At the end of a robot arm this frame holds a camera beside the tool, with distances taken forward from the wrist casting's face and sideways from the tool axis. The 82 mm casting has a 64 mm pilot bore, eight M3 threads and a 3 mm dowel on a 71 mm circle, the last joint's drive (79 mm flange, 64 mm pilot 8 mm long, two M3 screws of its own that end flush with its rear face on the 71 mm circle) must be centred in that same bore through the frame, the wrist's cover ends at 7.7 mm with a 92 mm bore lined with 1 mm foam, and a cover ring with a 91 mm spigot 5 mm long is bonded into the front at 35 mm. The camera's 43 mm tube stands at 15 mm on an axis 90 mm to the side, with three M3 threads on a 36 mm circle, and holds a plastic face with a 2.5 mm wall on the frame's front rim at 35 mm, a 67 mm dome with two M3 screws closes its rear, its lead must pass, a hand may push it with 100 N, the drive peaks at 54 N m, and 400 are made a year.

The drive, the wrist and the camera all need true, parallel faces on one piece, so I mill it from both sides of a 6061-T6 block and anodise it. At 400 a year a casting would need the same cuts again.

The frame has no joint of its own. A 4 mm web is clamped between drive and wrist by the drive's screws, and 4 mm of the drive's pilot still enters the casting, which keeps it centred. The dowel passes the web in a slot 3 mm wide and 4 mm long that points at the tool axis, so it only keeps the frame from turning. In a round hole, dowel and pilot would both place the frame: with 0.02 mm of play round the pilot, the two bores could lie only 0.04 mm apart before the drive no longer went in.

The outline joins a 99 mm round about the tool axis to a 72 mm round centred 95 mm to the side by two tangents. The floor under the camera is 7 mm thick. A 100 N push at the far rim, 90 mm beyond the casting's edge, bends it with 9,000 / 700 = 13 MPa, even without the 4 mm walls round it.

Behind, a 90.6 mm spigot squeezes the cover's foam to 0.7 mm. The camera's screws are sunk from the rear, where the dome hides them, and slots let its lead through.

CAD program (FreeCAD, mm):

```python
"""Head frame. Z is the tool axis, with the wrist casting's face at z = 186; the camera lies toward -Y."""

import math
import FreeCAD as App
import Part
from FreeCAD import Vector


def Sizes(**sizes):
    """A named list of sizes."""
    return type("Sizes", (), sizes)()


CLEARANCE = {2: 2.4, 2.5: 2.9, 3: 3.4, 4: 4.5, 5: 5.5, 6: 6.6}
CASE_ANGLES = (90, 270)
DOWEL_SLOT_L = 4
RING_ANGLES = tuple(22.5 + 45 * k for k in range(8))

SMALL = Sizes(flange_r=39.5, bolt_r=35.5, screw=3, pilot_r=32)
WRIST = Sizes(roll_seat=186)
POD_OFFSET, POD_END = 90, 95                                         # the camera, and the centre of the round end
HEAD_R, POD_R, POD_CHAMFER, HEAD_WALL, HEAD_EDGE = 49.5, 36, 3, 4, 0.3
BAND_BACK = 194
BAND_FRONT = 221
J7_SEAT, HEAD_FLOOR, HEAD_SPIGOT_R = 190, 201, 45.3
CABLE_SLOTS = (((41.8, 280), (41.8, 287), 5), ((94, 270), (64.5, 270), 8))      # radius and angle of both ends, width
STEM_SCREW_R = 18
STEM_ANGLES, DOME_SCREWS = (0, 180, 270), ((-10, -10), (10, -10))


def cos(degrees):
    return math.cos(math.radians(degrees))


def sin(degrees):
    return math.sin(math.radians(degrees))


def polar(r, degrees, z=0):
    return Vector(r * cos(degrees), r * sin(degrees), z)


def head_tangent(big, small):
    """The ends of the line that touches a circle about the tool axis and one about the pod."""
    lean = math.degrees(math.asin((big - small) / POD_END))
    return (big * cos(lean), -big * sin(lean)), (small * cos(lean), -POD_END - small * sin(lean))


def head_outline(z, less=0, pod_less=None):
    """The outline round tool axis and pod."""
    big, small = HEAD_R - less, POD_R - (less if pod_less is None else pod_less)
    a, b = head_tangent(big, small)
    a_right, a_left = Vector(a[0], a[1], z), Vector(-a[0], a[1], z)
    b_right, b_left = Vector(b[0], b[1], z), Vector(-b[0], b[1], z)
    return Part.Wire([
        Part.Arc(a_right, Vector(0, big, z), a_left).toShape(),
        Part.LineSegment(a_left, b_left).toShape(),
        Part.Arc(b_left, Vector(0, -POD_END - small, z), b_right).toShape(),
        Part.LineSegment(b_right, a_right).toShape(),
    ])


def prism(outline, height):
    """A closed outline, extruded along the tool axis."""
    return Part.Face(outline).extrude(UP * height)


def slot(a, b, width):
    """The outline of a slot; a and b are the centres of its round ends."""
    along = (b - a).normalize() * (width / 2)
    side = Vector(-along.y, along.x, 0)
    return Part.Wire([
        Part.Arc(a + side, a - along, a - side).toShape(),
        Part.LineSegment(a - side, b - side).toShape(),
        Part.Arc(b - side, b + along, b + side).toShape(),
        Part.LineSegment(b + side, a + side).toShape(),
    ])


def hole(at, d, depth, bore=None):
    """The room that a through hole takes; bore is a counterbore (diameter, depth)."""
    body = Part.makeCylinder(d / 2, depth + 1.5, at - UP)
    if bore:
        body = body.fuse(Part.makeCylinder(bore[0] / 2, bore[1] + 1, at - UP))
    return body


UP = Vector(0, 0, 1)


def on_pod(x, y, z):
    return Vector(x, y - POD_OFFSET, z)


def frame_holes():
    m, floor, back = SMALL, HEAD_FLOOR - BAND_BACK, WRIST.roll_seat
    return [*(hole(polar(m.bolt_r, a, back), CLEARANCE[m.screw], J7_SEAT - back) for a in (*RING_ANGLES, *(a - 90 for a in CASE_ANGLES))),
            *(hole(on_pod(*polar(STEM_SCREW_R, a, BAND_BACK)), CLEARANCE[3], floor, bore=(6.5, 3)) for a in STEM_ANGLES),
            *(hole(on_pod(x, y, BAND_BACK), 3, floor) for x, y in DOME_SCREWS)]


back = WRIST.roll_seat
band_z = BAND_BACK + POD_CHAMFER + 1
frame = Part.makeLoft([head_outline(BAND_BACK, 1, POD_CHAMFER), head_outline(band_z, -POD_CHAMFER, -1)], True, True)
frame = frame.common(prism(head_outline(BAND_BACK - 1), 20))
frame = frame.fuse(prism(head_outline(band_z), BAND_FRONT - band_z)).removeSplitter()
frame = frame.makeChamfer(HEAD_EDGE, [e for e in frame.Edges if e.CenterOfMass.z > BAND_FRONT - 0.01])
frame = frame.fuse(Part.makeCylinder(HEAD_SPIGOT_R, BAND_BACK - back, Vector(0, 0, back))).removeSplitter()
frame = frame.cut(prism(head_outline(HEAD_FLOOR, HEAD_WALL), BAND_FRONT - HEAD_FLOOR))
frame = frame.cut(Part.makeCylinder(SMALL.flange_r + 1, 20, Vector(0, 0, J7_SEAT)))
frame = frame.cut(Part.makeCylinder(SMALL.pilot_r, 10, Vector(0, 0, back)))

# ways of the camera cable
slots = [slot(polar(*a, back), polar(*b, back), width) for a, b, width in CABLE_SLOTS]
# 3 H7 wide and radial, so that the dowel only clocks the frame
dowel, half = polar(SMALL.bolt_r, -90, back), Vector(0, (DOWEL_SLOT_L - 3) / 2, 0)
slots.append(slot(dowel - half, dowel + half, 3))
for outline in slots:
    frame = frame.cut(prism(outline, HEAD_FLOOR - back))

for body in frame_holes():
    frame = frame.cut(body)

result = frame.removeSplitter()
Part.show(result)
```
